Two 13 mm motor cables rise through the middle of a swivelling drive unit and twist by ±135°. They need a surface on which their slack loop can slide. Datum: swivel axis and suspension plate. Three 25 mm high posts with M6 threads stand at (-82, 112), (-82, -112) and (56, -122). The loop runs out to x = -102, turns at y = -90 and -108, and ends in two clamps at x = 40, whose M5 screws stand 14 mm beside their cables, on the outer sides of the pair. Below, screw heads reach 21 mm. Buffers at (±44, 81), 28 mm across, reach 28 mm with their screws, and an encoder with its bracket fills x = -20 to 26 from y = 57 outward. The piece must go in from above through a window of 224 x 280 mm with 25 mm corners, centred on the axis. 600 a year.

A flat plate on the three posts is enough, and it passes 4 mm above the screw heads. I choose 4 mm 5052 aluminium, laser-cut: it is light, and thick enough for five turns of an M5 thread, so the clamps need no nuts.

The outline is an L. The broad part carries the loop and stops at y = 52, short of the encoder's bracket. A 42 mm strip runs on to the third post and stays 10 mm clear of the nearest buffer. The plate's edge at x = -110 keeps 2 mm from the window during fitting, and the corner beside it is rounded to 25 mm like the window's.

The cables come up through a 76 mm hole. Because they slide and twist against the metal all day, the edges are rounded in the tumbler before anodising.

The part in build123d (millimetres):

```python
"""Cable tray. Carries the loop of the two motor cables above the screw heads.
Z is the swivel axis; the tray's underside is z = 0, 25 above the suspension plate."""

from build123d import *

CLEAR = {3: 3.4, 4: 4.5, 5: 5.5, 6: 6.6, 8: 9, 10: 11, 12: 13.5}  # ISO 273 medium
LEAD_CLAMP = (10, 1.5, 14)
LEAD_TRAY_POSTS = [(-82, 112), (-82, -112), (56, -122)]
LEAD_TRAY_T = 4
LEAD_TRAY_X, LEAD_TRAY_Y, LEAD_TRAY_TAB, LEAD_TRAY_BORE = (-110, 66), (-132, 52), (-68, 124), 76
LEAD_LANES, LEAD_CLAMP_X = {1: (-86, -90), -1: (-102, -108)}, 40  # corners of the inner and the outer cable's loop
LEAD_TRAY_TAPS = [(LEAD_CLAMP_X, y + s * LEAD_CLAMP[2]) for s, (_, y) in LEAD_LANES.items()]


def holes(d, at):
    with Locations(*at):
        Circle(d / 2, mode=Mode.SUBTRACT)


with BuildPart() as tray:
    with BuildSketch() as outline:
        (x0, x1), (y0, y1), (x2, y2) = LEAD_TRAY_X, LEAD_TRAY_Y, LEAD_TRAY_TAB
        Polygon((x0, y0), (x1, y0), (x1, y1), (x2, y1), (x2, y2), (x0, y2), align=None)
        fillet(outline.vertices().sort_by_distance((x0, y0))[0], 25)
        fillet([v for v in outline.vertices() if v.X > x2 - 1 or v.Y > y1], 8)
        holes(LEAD_TRAY_BORE, [(0, 0)])
        holes(CLEAR[6], LEAD_TRAY_POSTS)
        holes(5, LEAD_TRAY_TAPS)
    extrude(amount=LEAD_TRAY_T)

result = tray.part
```
